Three sprung posts carry a mower's floating cover. Each needs a flexible sleeve that keeps grass and hose water out of its spring and guide. That makes 60,000 a year.

All heights are from the lid's face, on the post's axis. The fixed foot has a flange up to 3 mm, then a groove 16.6 mm across up to 5.5, then a collar 19 mm across up to 8. The moving head has a seat 13 mm across from 30 to 33.5, between a 16 mm flange below and a 14.6 mm lip above. The spring between them is 11.4 mm across.

The head rises 6 mm, or 7.5 at worst, and tilts 16° to any side about a point at height 16. It must stay attached at both ends. Screw heads on the flange start 16 mm from the axis.

The sleeve has to follow 7.5 mm of lift without tearing off. Three folds between heights 8.5 and 28.5 mm measure about 28 mm along their slopes, so they can open by up to 8 mm, though the rubber pulls harder as they flatten. The folds run from 8.95 to 12.3 mm inside radius. With a wall of 1.4 mm along the radius, which is 1.0 mm square to the slopes, they stay at 13.7 mm, clear of the screw heads, and let the post tilt to any side.

Friction alone would not hold the foot at full lift. A lip therefore enters the groove and hooks under the collar, and the cuff above it is 0.55 mm smaller in radius than the collar. At the top, a neck 0.15 mm under the seat's radius sits between the head's flange and lip.

EPDM stands sun, ozone and water. The boot is pressed round a core and stripped off it: the lip must stretch over the core's folds, 12.3 / 8.15, or by half, which this rubber allows.

The part in OpenSCAD (millimetres):

```openscad
// Post boot.

$fn = 96;

SPRING_START = 4;
SPRING_LENGTH = 24;
SPRING_TOP = SPRING_START + SPRING_LENGTH;

CAP_FLANGE = 3;
CAP_COLLAR_D = 19;
CAP_TOP = 8;

BOOT_WALL = 1.4;
BOOT_SEAT_D = 13;
BOOT_SEAT_Z = SPRING_TOP + 2;
BOOT_GROOVE_D = 16.6;  // in the cap's collar, for the lip in the boot's foot
BOOT_GROOVE_TOP = CAP_FLANGE + 2.5;
BOOT_CUFF_R = CAP_COLLAR_D / 2 - 0.55;
BOOT_LIP_R = BOOT_GROOVE_D / 2 - 0.15;
BOOT_LIP_TOP = BOOT_GROOVE_TOP - 0.1;

// The inner face of a bellows, upward.
function folds(root, crest, z0, z1, count) =
    [for (k = [0 : 2 * count]) [k % 2 == 1 ? crest : root, z0 + (z1 - z0) * k / (2 * count)]];

BOOT_FOLDS = folds(BOOT_CUFF_R, 12.3, CAP_TOP + 0.5, SPRING_TOP + 0.5, 3);
BOOT_INSIDE = [
    [BOOT_LIP_R, CAP_FLANGE],
    [BOOT_LIP_R, BOOT_LIP_TOP],
    [BOOT_CUFF_R, BOOT_LIP_TOP],
    each BOOT_FOLDS,
    [8.6, BOOT_SEAT_Z],
    [BOOT_SEAT_D / 2 - 0.15, BOOT_SEAT_Z + 0.1],
    [BOOT_SEAT_D / 2 - 0.15, BOOT_SEAT_Z + 3.4]
];

// A profile of [radius, z] points, revolved about z.
module turned(profile) {
    rotate_extrude() polygon(profile);
}

turned([
    each BOOT_INSIDE,
    [8.3, BOOT_SEAT_Z + 3.4],
    [8.4, BOOT_SEAT_Z + 1.3],
    [9.4, BOOT_SEAT_Z + 1.2],
    for (i = [len(BOOT_FOLDS) - 1 : -1 : 0]) BOOT_FOLDS[i] + [BOOT_WALL, 0],
    [BOOT_CUFF_R + BOOT_WALL, CAP_FLANGE]
]);
```
